Three members meet beside the calf in a leg support, and one part must hold them. Datum: where the axes of calf tube and bow cross.

- Calf tube: 18 mm outside, arrives from the knee and ends 38 mm past the datum.
- Bow: leaves 30° below the tube's axis. You get its aluminium end piece, with a knurled head of 18 mm diameter from 35 to 63 mm along that axis, and hold it for good.
- Rod: 14 mm, slides out of the tube on the same axis. Staff clamp it by hand with a knob on an M5 × 20 stud. The nut is 8 mm across flats.

At the shortest setting an ankle hub lands on your end, 64 mm past the datum. A buckle ends 21 mm before it. The bow brings 18 N m. Left and right sides, 4,000 a year, wiped daily.

Welding these members would leave no springy clamp for the rod, so one moulding in glass-filled nylon does everything. The bow's end piece lies in the mould and is gripped by its knurl.

The tube's socket is 52 mm long in a 25 mm sleeve. The branch has 3 mm of wall round the 18 mm head, but at its inner end a plain head would leave only 0.65 mm toward the tube's socket. That skin might not fill, and the bow would press on it. So the end piece's designer is asked for a 3 mm chamfer on that end, and the branch is drawn round it. This leaves 2.2 mm. 18 N m over the 25 mm of full head presses with 18,000 / (18 × 25² / 6) = 9.6 MPa, and bends the 24 mm branch at 19 MPa. A 4 mm web ties branch to sleeve, since a solid corner would sink and cool slowly.

Past the tube, a collar 26 mm long is slit by 2.4 mm, and the knob draws it shut on the rod. A cross slit with a round root frees it from the stiff socket. The bore is reamed to 14.1 mm, because moulding draft would grip at one end only. Both ears have a nut pocket, so one moulding serves left and right.

The part in build123d (millimetres):

```python
"""Y socket. x runs along the tube away from the knee, and y up. The origin is the floor of the branch, 35 from the datum along the bow's axis.
Y_FROM, Y_TUBE_END, Y_END and Y_KNOB count along the tube from the knee, with the datum at BOW_AT."""

import math
from build123d import *

DRAFT = 1  # degrees, on moulded walls
CORE_DRAFT = 0.6  # degrees, on the collar's slit, the cross slit's root and the nut pockets
CLEAR = {2.9: 3.2, 3: 3.4, 3.5: 4, 4: 4.5, 5: 5.5}  # clearance holes, by the screw's diameter
TUBE_D = 18
ROD_D = 14
CLAMP_BORE, CLAMP_CORE, CLAMP_SOCKET = ROD_D + 0.1, ROD_D - 0.7, TUBE_D + 0.06  # the rod's bore is cored and then reamed
CLAMP_SLIT, CROSS_SLIT, CROSS_SLIT_AT, CROSS_SLIT_PAST, CROSS_SLIT_ROOT = 2.4, 1.6, 3, 4, 3  # the cross slit frees the collar from the socket, and ends in a round root
CLAMP_EAR, CLAMP_EAR_D, CLAMP_EAR_HALF, CLAMP_NUT_SEAT = 13, 15, 10, 4.8
SOCKET_D = 24
SLEEVE_D, Y_FROM, Y_TUBE_END, Y_END, Y_BRANCH, Y_BOW_END = 25, 226, 278, 304, 63, 35
Y_KNOB = 289
BOW_AT = 240
BOW_DROP = 30
HEAD_CHAMFER = 3  # on the inner end of the bow's end piece, to leave a wall toward the tube's socket


def sin(degrees):
    return math.sin(math.radians(degrees))


def cos(degrees):
    return math.cos(math.radians(degrees))


def tan(degrees):
    return math.tan(math.radians(degrees))


def polar(length, degrees):
    return Vector(length * cos(degrees), length * sin(degrees))


def swung(point, degrees):
    return Vector(point).rotate(Axis.Z, degrees)


ALONG_X = Rot(0, 90, 0)
CUT = Mode.SUBTRACT


def turned(*profile):
    """A body of revolution about z, from (diameter, z) points."""
    with BuildPart() as body:
        with BuildSketch(Plane.XZ):
            Polygon(*[(d / 2, z) for d, z in profile], align=None)
        revolve(axis=Axis.Z)
    return body.part


def peg(d, tip, root, draft=CORE_DRAFT):
    """A boss or core pin along z: d across at its tip, and wider toward its root."""
    return turned((0, tip), (d, tip), (d + 2 * abs(root - tip) * tan(draft), root), (0, root))


def wedge(length, width, tip, root, draft=DRAFT):
    """A block along z: length by width at its tip, and wider toward its root."""
    more = 2 * abs(root - tip) * tan(draft)
    with BuildPart() as block:
        with BuildSketch(Plane.XY.offset(tip)):
            Rectangle(length, width)
        with BuildSketch(Plane.XY.offset(root)):
            Rectangle(length + more, width + more)
        loft(ruled=True)
    return block.part


def clamp_cores(socket, collar, out=1):
    """About the end of a telescope's tube: the tube's socket, and beyond it the rod's bore with the collar's slit."""
    slit = Pos(0, CLAMP_EAR, 0) * ALONG_X * wedge(CLAMP_SLIT, 2 * CLAMP_EAR - 4, CROSS_SLIT_AT, collar + out, CORE_DRAFT)
    return ALONG_X * peg(CLAMP_SOCKET, 0, -socket - out, 0.5), ALONG_X * peg(CLAMP_CORE, 0, collar + out, 0.5) + slit


def slit_collar(body, socket, collar, knob, reamed):
    """Gives a body about the tube's end its socket, and a collar that the knob draws shut round the rod."""
    with BuildPart() as clamp:
        add(body)
        with BuildSketch():
            with Locations((knob, CLAMP_EAR / 2)):
                SlotCenterToCenter(CLAMP_EAR, CLAMP_EAR_D, rotation=90)
        extrude(amount=CLAMP_EAR_HALF, both=True, taper=DRAFT)
        add(clamp_cores(socket, collar), mode=CUT)
        with Locations((CROSS_SLIT_AT, CROSS_SLIT_ROOT / 2 - CROSS_SLIT_PAST)):
            add([peg(CROSS_SLIT_ROOT, 0, s * SLEEVE_D) for s in (-1, 1)], mode=CUT)
            with Locations((0, CLAMP_EAR)):
                add([wedge(CROSS_SLIT, 2 * CLAMP_EAR, 0, s * SLEEVE_D) for s in (-1, 1)], mode=CUT)
        with Locations((knob, CLAMP_EAR)):
            Cylinder(CLEAR[5] / 2, 3 * CLAMP_EAR_HALF, mode=CUT)
        for s in (-1, 1):  # a nut M5 lies in either ear, so that one piece serves both sides
            with BuildSketch(Plane((knob, CLAMP_EAR, s * CLAMP_NUT_SEAT), x_dir=(1, 0, 0), z_dir=(0, 0, s))):
                RegularPolygon(8.1 / 2, 6, major_radius=False)
            extrude(amount=CLAMP_EAR_HALF, taper=-CORE_DRAFT, mode=CUT)
        if reamed:
            with Locations(ALONG_X):
                Cylinder(CLAMP_BORE / 2, 3 * collar, mode=CUT)
    return clamp.part


Y_ORIGIN = Vector(BOW_AT, 0) + polar(Y_BOW_END, -BOW_DROP)  # the floor of the Y socket's branch
Y_KNEE = Pos(-Y_ORIGIN)
Y_CLAMP = Y_KNEE * Pos(Y_TUBE_END, 0, 0)
reamed = True

branch = Y_BRANCH - Y_BOW_END
under, over = [swung(p, -BOW_DROP) for p in ((0, 1 - SOCKET_D / 2), (branch - 2, SOCKET_D / 2 - 2))]
with BuildPart() as body:
    with Locations(Y_KNEE * ALONG_X):
        add(turned((0, Y_FROM), (SLEEVE_D - 1, Y_FROM), (SLEEVE_D, Y_FROM + 1), (SLEEVE_D, Y_TUBE_END + 2), (SLEEVE_D - 3, Y_TUBE_END + 6), (SLEEVE_D - 3, Y_END), (0, Y_END)))
    with BuildSketch():  # a web in place of a solid crotch
        Polygon((Y_FROM + 6 - Y_ORIGIN.X, -10 - Y_ORIGIN.Y), (under.X, under.Y), (over.X, over.Y), (over.X, -9 - Y_ORIGIN.Y), align=None)
    extrude(amount=2, both=True)
    with Locations(Rot(0, 0, -BOW_DROP) * ALONG_X):
        add(turned((0, -3), (SOCKET_D - 3, -3), (SOCKET_D, -1), (SOCKET_D, branch - 1), (SOCKET_D - 1, branch), (0, branch)))
        add(turned((0, 0), (TUBE_D - 2 * HEAD_CHAMFER, 0), (TUBE_D, HEAD_CHAMFER), (TUBE_D, branch), (0, branch)), mode=CUT)  # the end piece's head
with BuildPart() as socket:
    add(Y_CLAMP * slit_collar(Y_CLAMP.inverse() * body.part, Y_TUBE_END - Y_FROM, Y_END - Y_TUBE_END, Y_KNOB - Y_TUBE_END, reamed))

result = socket.part
```
